- Joins a drone's landing leg to its frame; two per craft, 120 a year.
- Datum: the underside of a level 0.8 sheet, straight above the knee; x outward, z up.
- Above the sheet: a strut's end, a level face from x = -41 to -4, with M3 threads 6.75 deep at x = -34.8 and -20.8, y = ±5.
- The sheet also has two 3.2 holes at x = 7, y = ±3.5, for M3 screws from above.
- Below: two leg cheeks, inner faces at y = ±18, each with 3.2 holes at x = ±14.5, z = -4, for bolts right across.
- Worst landing: 235 N up and 20 N outward on the skid, 93.5 outboard and 400 below the datum.
- Grit and damp.

At the strut's outer screws the landing gives 235 × 0.114 + 20 × 0.394 = 35 N m, so this is a short, deep beam.

- **Keel.** It is 12 deep from x = -27 to 2. Across the outer screws, 22 wide less two holes, the modulus is 374 mm³: about 95 MPa if that section takes the whole moment. 7075-T6 yields near 500.
- **Ends.** They are stepped up to 8 deep, where the moment is smaller.
- **Tongue.** It runs to x = -41.5, the strut's inner edge, so both screw rows clamp through the sheet into the strut.
- **Cross bars.** Two bars, 7 wide and 36 long, fill the space between the cheeks and guide their bolts.
- **Spine.** 14 wide between the bars, tapped for the two screws from above.

Profiled from flat bar, with the steps milled from below and the cross holes drilled in a jig.

The model, in CadQuery:

```python
"""Knee head. A beam under the sheet, with a cross bar for each of the cheeks' bolts. Its tongue is screwed through the sheet to the strut, and reaches to the strut's heel.
A drifting touchdown on one skid at 3 g and 8 kg bends it with 35 N m: 95 MPa across the toe screws, and 950 N on each.
z = 0 is the level of the cross holes' axes, 4 below the sheet's underside"""

from math import cos, radians, sin
import cadquery as cq

M3 = 3
M3_CLEAR = 3.2
BOTTOM_Z = 509
CLAMP_H = 18
TRAY_Z = 401
STRUT_X, STRUT_SLOPE = 48, 40
HEEL_ROW, TOE_ROW, STRUT_SCREW_Y = -12, 2, 5  # on the strut's level face, x from its middle toward its toe, the outer end
STRUT_SCREWS = [(HEEL_ROW, -STRUT_SCREW_Y), (TOE_ROW, -STRUT_SCREW_Y), (TOE_ROW, STRUT_SCREW_Y), (HEEL_ROW, STRUT_SCREW_Y)]
STRUT_L = (BOTTOM_Z - TRAY_Z) / sin(radians(STRUT_SLOPE))
STRUT_FOOT_X = STRUT_X + STRUT_L * cos(radians(STRUT_SLOPE))
KNEE_X = 199.5
KNEE_T, KNEE_BOLT, KNEE_BAR, KNEE_SPINE, KNEE_ROUND = 8, 14.5, 7, 14, 4.5
KNEE_SCREWS = [(7, -3.5), (7, 3.5)]
TONGUE_L, TONGUE_W, TONGUE_ROUND = 27, 22, 8  # from the inner bolt to the strut's heel
KEEL_T, KEEL_X, KEEL_ROUND = 12, (-27, 2), 2  # the knee head's depth where the leg's bending is greatest
TONGUE_SCREWS = [(STRUT_FOOT_X - KNEE_X + x, y) for x, y in STRUT_SCREWS]

top = KNEE_T / 2
plan = cq.Workplane("XY", origin=(0, 0, top))
spine = plan.rect(2 * KNEE_BOLT, KNEE_SPINE).extrude(-KEEL_T)
tongue = plan.center(-KNEE_BOLT - TONGUE_L / 2, 0).rect(TONGUE_L, TONGUE_W).extrude(-KEEL_T)
inner_corners = cq.selectors.BoxSelector(
    (-KNEE_BOLT - KNEE_BAR, -TONGUE_W / 2 - 0.1, -KEEL_T),
    (KNEE_BOLT + KNEE_BAR, TONGUE_W / 2 + 0.1, KEEL_T),
)

head = (
    plan.rarray(2 * KNEE_BOLT, 1, 2, 1)
    .rect(KNEE_BAR, 2 * CLAMP_H)
    .extrude(-KEEL_T)
    .edges("|Z")
    .fillet(1)
    .union(spine)
    .union(tongue)
    .edges("|Z")
    .edges(inner_corners)
    .fillet(KNEE_ROUND)
    .edges("|Z and <X")
    .fillet(TONGUE_ROUND)
)
head = head.copyWorkplane(plan).pushPoints(KNEE_SCREWS).hole(M3)
head = head.copyWorkplane(plan).pushPoints(TONGUE_SCREWS).hole(M3_CLEAR)

# both ends are stepped up from the keel
steps = (
    cq.Workplane("XZ")
    .pushPoints([(KEEL_X[0] - TONGUE_L / 2, -top - KNEE_T / 2), (KEEL_X[1] + TONGUE_L / 2, -top - KNEE_T / 2)])
    .rect(TONGUE_L, KNEE_T)
    .extrude(CLAMP_H, both=True)
    .edges("|Y")
    .fillet(KEEL_ROUND)
)
cross_holes = (
    cq.Workplane("XZ")
    .rarray(2 * KNEE_BOLT, 1, 2, 1)
    .circle(M3_CLEAR / 2)
    .extrude(CLAMP_H, both=True)
)

result = head.cut(steps).cut(cross_holes)
```
